Link between the pan and roll joints of a drone's camera gimbal. Datum: pan axis, at the pan joint's lower face; x right, y forward, z up.

- Pan joint: 34 mm wide, facing down at z 0, with a 30.3 mm spigot 2 mm long and, in its middle, a 14 mm boss that reaches z -5. The leads come down through a 6.5 mm bore in this boss. M2 threads at x ±12.
- Roll joint: same diameters, spigot 1 mm long, axis along y at z -98, rear face at y -93. M2 threads at x ±12. A circuit board and plugs stand up to 5 mm behind that face; the board is 1 mm thick, lies on the spigot and is held by the same screws.
- M2 x 10 screws reach both joints from outside.
- The camera's weight acts on the pan axis: 25 N in a hard landing.
- The rolling fork and camera sweep a radius about the roll axis that grows from 53 mm at y -77 to 68 mm at y -57, and is 75 mm from y -30 forward.
- Two 1.8 mm leads run from joint to joint. Their slack lies in zigzags 14 mm wide, and they must be laid in with their plugs on.
- A flat 0.6 mm aluminium cover, on tape that peels for service, shuts the leads in. It ends 0.2 mm short of each cup.
- Rain. 20,000 a year.

The arm has to be a bracket and a cable duct at once. A tube would be stiff, but leads with plugs and slack can't be laid into it. So I cast a channel in A380, open on its right side, with a round cup at each end for the joints. The cover goes over the open side, and the cups are cut flat to let it lie down. At its two ends it has no ledge for tape, and rain would creep in through the 0.2 mm gap at each cup. So once the cover is down, a bead of neutral-cure silicone sealant, about 9 mm long, fills the corner between cover and cup at each end. For service both beads are slit with a knife before the cover is peeled off, and laid afresh when it is back on.

The arm is 19 mm wide, which leaves 17.4 mm over a 1.6 mm floor for the zigzag leads. Side walls are about 2 mm. From the pan cup it slopes down to the rear, above the fork's sweep, then drops to the roll cup.

The load's lever to the upright part is about 96 mm: 25 x 96 = 2,400 N mm. Where the channel is only 9.2 mm deep that gives roughly 10 MPa, so stiffness and lead room set the size, not strength.

Each cup is 10 mm deep, with a 30.6 mm mouth for the spigot and two posts that carry the screws. It is cast on its side, with slides forming the cups.

The model, in build123d:

```python
"""Camera arm."""

import math
from build123d import *

DRAFT = 1
CAST_WALL = 1.6
CLEAR = {2: 2.4, 2.2: 2.6, 2.5: 2.9, 2.9: 3.3, 3: 3.4, 4: 4.5}
JOINT_D, JOINT_LENGTH, SPIGOT_D, JOINT_SCREWS = 34, 16, 30.3, [(-12, 0), (12, 0)]
HUB_SPIGOT = 2
CUP_DEPTH = 10
CUP_GRIP = 7.8
CHANNEL_END = 10.2
COVER_END = 11.7  # a bead of silicone sealant closes the cover's gap to each cup
ARM_HALF = 9.5
CAMERA = dict(half=45, high=36, front=51, rear=56, swing=67, drop=98, elbow=34, boss=6, screw=(38.5, 29.5))
SIDE_VIEW = Plane.YZ  # y, z; its normal points right
CUT = Mode.SUBTRACT


def lean(height, angle=DRAFT):
    return abs(height) * math.tan(math.radians(angle))


def oblong(width, length, radius=0, x=0, y=0):
    return [(x + i * width / 2, y + j * length / 2, radius) for i, j in ((1, -1), (1, 1), (-1, 1), (-1, -1))]


def outline(points, inset=0):
    """A face through corners (x, y, radius), its edges moved in by inset."""
    spots = [Vector(p[0], p[1]) for p in points]
    hand = math.copysign(1, sum(a.cross(b).Z for a, b in zip(spots, spots[1:] + spots[:1])))
    bends = []
    for k, spot in enumerate(spots):
        come, go = (spot - spots[k - 1]).normalized(), (spots[(k + 1) % len(spots)] - spot).normalized()
        turn = math.atan2(come.cross(go).Z, come.dot(go))
        spot += Vector(-(come + go).Y, (come + go).X) * (hand * inset / (1 + come.dot(go)))
        if len(points[k]) < 3 or not points[k][2]:
            bends.append([spot])
            continue
        radius = max(points[k][2] - inset * math.copysign(1, turn * hand), 0.3)
        run = radius * math.tan(abs(turn) / 2)
        bends.append([spot - come * run, spot + (go - come).normalized() * (radius / math.cos(turn / 2) - radius), spot + go * run])
    edges = []
    for bend, following in zip(bends, bends[1:] + bends[:1]):
        edges += [Edge.make_three_point_arc(*bend)] if len(bend) == 3 else []
        edges.append(Edge.make_line(bend[-1], following[0]))
    return Face(Wire(edges))


def pad(points, start, end, on=Plane.XY, mode=Mode.ADD, inset=0):
    """An outline extruded from one height to another."""
    return extrude(on.offset(start) * outline(points, inset), end - start, dir=on.z_dir, mode=mode)


def tiers(points, levels, on=Plane.XY, mode=Mode.ADD):
    """A ruled loft through levels (height, inset) of an outline; a level may bring an outline of its own."""
    return loft([on.offset(z) * outline(own[0] if own else points, inset) for z, inset, *own in levels], ruled=True, mode=mode)


def drafted(points, start, end, on=Plane.XY, mode=Mode.ADD, angle=DRAFT):
    """An outline that narrows from start to end."""
    return tiers(points, [(start, 0), (end, lean(end - start, angle))], on, mode)


def turned(profile, at=((0, 0),), on=Plane.XY, mode=Mode.ADD):
    """A profile of (radius, height, corner radius), revolved at each spot."""
    solid = Solid.revolve(Plane.XZ * outline(profile), 360, Axis.Z)
    return add([on.location * Pos(*spot) * solid for spot in at], mode=mode)


def peg(diameter, start, end, at=((0, 0),), on=Plane.XY, mode=Mode.ADD, angle=0):
    """A round boss that narrows by angle from start to end; a negative angle widens it."""
    tip = diameter / 2 - lean(end - start, angle)
    return turned([(0, start), (diameter / 2, start), (tip, end), (0, end)], at, on, mode)


def bore(diameter, start, end, at=((0, 0),), on=Plane.XY, angle=0):
    return peg(diameter, start, end, at, on, CUT, angle)


def cup_outside(on, taper=0):
    """The round end of a link, whose rim lies on the plane and takes a joint's spigot."""
    turned([(0, 0), (JOINT_D / 2, 0), (JOINT_D / 2 - taper, -CUP_DEPTH, 1.5), (0, -CUP_DEPTH)], on=on)


def cup_inside(on):
    bore(SPIGOT_D + 0.3, 0, 2 - CUP_DEPTH, on=on, angle=2)
    for x, _ in JOINT_SCREWS:
        drafted(oblong(7, 6.4, 2.8, x * 1.04), 1.7 - CUP_DEPTH, -HUB_SPIGOT, on, angle=3)
    bore(CLEAR[2] + 0.2, -CUP_GRIP, 0, JOINT_SCREWS, on, angle=-DRAFT)
    bore(4.2, -CUP_GRIP, -CUP_DEPTH - 1, JOINT_SCREWS, on, angle=-2)


def arm_path(size, end):
    """The pan arm seen from the side, from the pan cup down to the roll cup; it stops short of both axes by end."""
    back, foot = -(size["swing"] + JOINT_LENGTH + 2 * CUP_DEPTH) + 0.3, end - size["drop"]
    return [(-end, -0.5), (-24, -0.5, 8), (back, -size["elbow"], 12), (back, foot), (back + 9.2, foot), (back + 9.2, 20 - size["drop"], 3), (back + 13, 27 - size["drop"], 3),
            (back + 13, -size["elbow"] - 8, 4), (-21, 0.3 - CUP_DEPTH, 3), (-end, 0.3 - CUP_DEPTH)]


def roll_seat(size):
    return Plane((0, -size["swing"] - CUP_DEPTH - JOINT_LENGTH, -size["drop"]), (1, 0, 0), (0, 1, 0))


size = CAMERA

with BuildPart() as arm:
    tiers(arm_path(size, 8), [(-ARM_HALF, 1), (1 - ARM_HALF, 0.2), (0, 0), (ARM_HALF, 0.2)], SIDE_VIEW)
    for seat in (Plane.XY, roll_seat(size)):
        cup_outside(seat)
        cup_inside(seat)
    pad(arm_path(size, COVER_END), ARM_HALF, JOINT_D, SIDE_VIEW, CUT, inset=0.2)
    peg(size["boss"], -CUP_DEPTH, -CUP_DEPTH - 0.8, on=roll_seat(size), angle=30)
    tiers(arm_path(size, CHANNEL_END), [(ARM_HALF, 1.8), (CAST_WALL - ARM_HALF, 2.2)], SIDE_VIEW, CUT)

result = arm.part
```
